The condenser of a small refrigerator gives its heat to room air through this part. A 120 mm fan behind it draws the air through from the front.
- Heat to shed: 430 W, into air of up to 30 °C.
- Eight copper tubes run across it in one upright row, 25 mm apart, the row centred on the part. They are expanded in place to 8 mm outside.
- Measured from the part's centre, the end plates' inner faces are at ±80 mm along the tubes.
- There is a lip 101 mm below the centre and a roof 101 mm above it.
- The fan's shroud is 46.5 mm behind the centre. The cabinet's front panel is 45 mm ahead.
- The tubes carry its weight.
- Lab staff vacuum dust off the front face.
- Quantity: 1,500 a year.

Air takes up heat poorly, so the tubes need a large surface around them. I use 59 fins of 40 x 200 mm. Both faces together, less the tube holes, give about 0.9 m². At an assumed 30 W/m²K the air must be 430 / (30 x 0.9) = 16 K cooler than the fins on average, which is still to be tested.

The fins are stamped from 0.2 mm aluminium, which conducts well and forms collars easily. Each collar reaches to the next fin. That sets the 2.7 mm pitch without spacers and gives the tube a long contact. The holes are 7.96 mm, so a tube expanded to 8 mm presses on the collar all round.

The pack is 156.8 mm long and leaves 1.6 mm to each end plate. Its height leaves 1 mm at lip and roof, so little air slips past. The 2.5 mm gaps run straight through from front to back, where a vacuum cleaner can draw the dust out.

The model, in CadQuery:

```python
"""Fin pack. The tubes run along z, y is up and x points to the front.
The origin is the middle of the first fin's outer face, 78.4 mm along the tubes from the part's centre."""

import cadquery as cq

FIN, FIN_PITCH, FINS, FIN_W, FIN_HOLE = 0.2, 2.7, 59, 40, 7.96
ROWS = 8
ROW_PITCH = 25
CONDENSER_Z = 121
ROW_Z = [CONDENSER_Z + ROW_PITCH * (i - (ROWS - 1) / 2) for i in range(ROWS)]
ABOVE = (True, True, False)

rows = [(0, z - CONDENSER_Z) for z in ROW_Z]
pack = (
    cq.Workplane("XY")
    .pushPoints([(0, 0, i * FIN_PITCH) for i in range(FINS)])
    .box(FIN_W, ROWS * ROW_PITCH, FIN, centered=ABOVE)
)
collars = (
    cq.Workplane("XY")
    .pushPoints(rows)
    .circle(FIN_HOLE / 2 + FIN)
    .extrude((FINS - 1) * FIN_PITCH + FIN)  # the collars
)
holes = cq.Workplane("XY").pushPoints(rows).circle(FIN_HOLE / 2).extrude(FINS * FIN_PITCH)

result = pack.union(collars).cut(holes)
```
